A snake robot grips a smooth 100 mm pipe with soft pads, and this one sits over a servo horn. Heights are from the spine (X), with the joint axis at x = 0. The horn lies on an aluminium arm at 22.9 mm and is 2.5 mm thick, tapering from an 8.8 mm round at the axis to a 5.8 mm round at x = 20. On it stand a screw head of 5.7 × 1.65 mm at the axis and two of 4 × 1.6 mm at x = 12.8 and 19.4. The arm's tip is at x = -1.5 mm; towards -y the arm runs on past the pad, and towards +y its edge is at y = 6.6 mm. Two cable ties, 2.5 × 0.9 mm, pass round it at x = 8.5 and 16.1, their heads beside that edge and up to 24.7 mm high. The crown must lie 31.5 mm from the spine. A stalled joint presses the pad with about 51 N, and friction drags it sideways with up to 30 N. The yearly need is 64.

Grip on smooth acrylic calls for a soft, clean surface, so the pad is silicone, pressed in a mould that also forms its hollows.

The top is part of a 31.5 mm radius cylinder about the spine, so contact stays even as the body rolls, and its edge is rounded 1.8 mm. The underside is hollowed to the horn's outline with 0.05 mm of play, with pockets for the three screw heads. The pad therefore sits on the arm on both sides of the horn as well as on the horn, and the horn's edges help to take the 30 N drag.

Glue alone can peel, so both ties strap the pad down. They run through 2.6 × 1 mm tunnels at 27.5 mm, just above the screw pockets, with 3 mm of silicone over them at the crown. The ties never touch the pipe. Where the pad overhangs the arm its underside rises to 24.9 mm, which leaves room for the tie heads.

CAD program (CadQuery, mm):

```python
"""Horn pad. Stands on the arm on both sides of the horn. Two ties pass through it and strap it down."""

import math
import cadquery as cq

HALF = 25.4
HORN_ARM = 22.9
ARM_EDGE = 6.6
HORN_T = 2.5
HORN_HUB_D = 8.8
HORN_TIP_X = 20
HORN_TIP_R = 2.9
HORN_FACE = HORN_ARM + HORN_T
HORN_HOLES = [9.5, 12.8, 16.1, 19.4]
HORN_SCREWS = HORN_HOLES[1::2]
PAD_R, PAD_EDGE = 31.5, 1.8
HORN_PAD = [(-5.2, -8, 3), (21, -9.5, 2.5), (21, 9.5, 2.5), (-5.2, 8, 3)]
HORN_PAD_Z = 24.9  # its underside where it stands out past the arm
TIE_W = 2.5
TIE_T = 0.9
HORN_TIES = (8.5, 16.1)
HORN_TIE_Z = 27.5
TIE_PLAY = 0.1


def outline(corners):
    """A flat face through corners (u, v, radius)."""
    points = [c[:2] for c in corners]
    sketch = cq.Sketch().polygon(points + points[:1])
    for u, v, radius in corners:
        sketch = sketch.vertices(cq.selectors.NearestToPointSelector((u, v, 0))).fillet(radius).reset()
    return sketch


def level(z):
    """The plane (x, y) at z, facing +Z."""
    return cq.Workplane("XY", origin=(0, 0, z))


def polar(radius, angle):
    return radius * math.cos(math.radians(angle)), radius * math.sin(math.radians(angle))


def cushion(corners, foot):
    """A pad's body on the +Z side of the spine, crowned to the robot's diameter, with a soft edge."""
    crown = cq.Workplane("YZ", origin=(-30, 0, 0)).circle(PAD_R).extrude(70)
    return (
        level(foot)
        .placeSketch(outline(corners))
        .extrude(PAD_R - foot + 1, taper=5)
        .intersect(crown)
        .faces(">Z")
        .edges()
        .fillet(PAD_EDGE)
    )


def tie_tunnel(x, z):
    """A tie's way through a pad, seen along Y."""
    return (
        cq.Workplane("XZ")
        .center(x, z + (TIE_T + TIE_PLAY) / 2)
        .rect(TIE_W + TIE_PLAY, TIE_T + TIE_PLAY)
        .extrude(HALF, both=True)
    )


def tie_notches(x, z):
    """In both sides of a pad, from its foot up to the tunnel."""
    return (
        level(HORN_ARM)
        .pushPoints([(x, side * (ARM_EDGE + HALF) / 2) for side in (1, -1)])
        .rect(TIE_W + TIE_PLAY, HALF - ARM_EDGE)
        .extrude(z - HORN_ARM)
    )


def horn_outline(grow, plane):
    hub, tip = HORN_HUB_D / 2 + grow, HORN_TIP_R + grow
    lean = math.degrees(math.asin((HORN_HUB_D / 2 - HORN_TIP_R) / HORN_TIP_X))
    (a, b), (c, d) = polar(hub, 90 - lean), polar(tip, 90 - lean)
    return (
        plane.moveTo(a, b)
        .lineTo(HORN_TIP_X + c, d)
        .threePointArc((HORN_TIP_X + tip, 0), (HORN_TIP_X + c, -d))
        .lineTo(a, -b)
        .threePointArc((-hub, 0), (a, b))
        .close()
    )


beyond_arm = [(-HALF, -HALF), (0, -HALF), (0, ARM_EDGE), (HALF, ARM_EDGE), (HALF, HALF), (-HALF, HALF)]
pad = (
    cushion(HORN_PAD, HORN_ARM)
    .cut(level(HORN_ARM).polyline(beyond_arm).close().extrude(HORN_PAD_Z - HORN_ARM))
    .cut(horn_outline(0.05, level(HORN_ARM)).extrude(HORN_T))
    .cut(level(HORN_FACE).circle(6 / 2).extrude(1.8))
    .cut(level(HORN_FACE).pushPoints([(x, 0) for x in HORN_SCREWS]).circle(4.2 / 2).extrude(1.7))
)
for x in HORN_TIES:
    pad = pad.cut(tie_tunnel(x, HORN_TIE_Z)).cut(tie_notches(x, HORN_TIE_Z))

result = pad
```
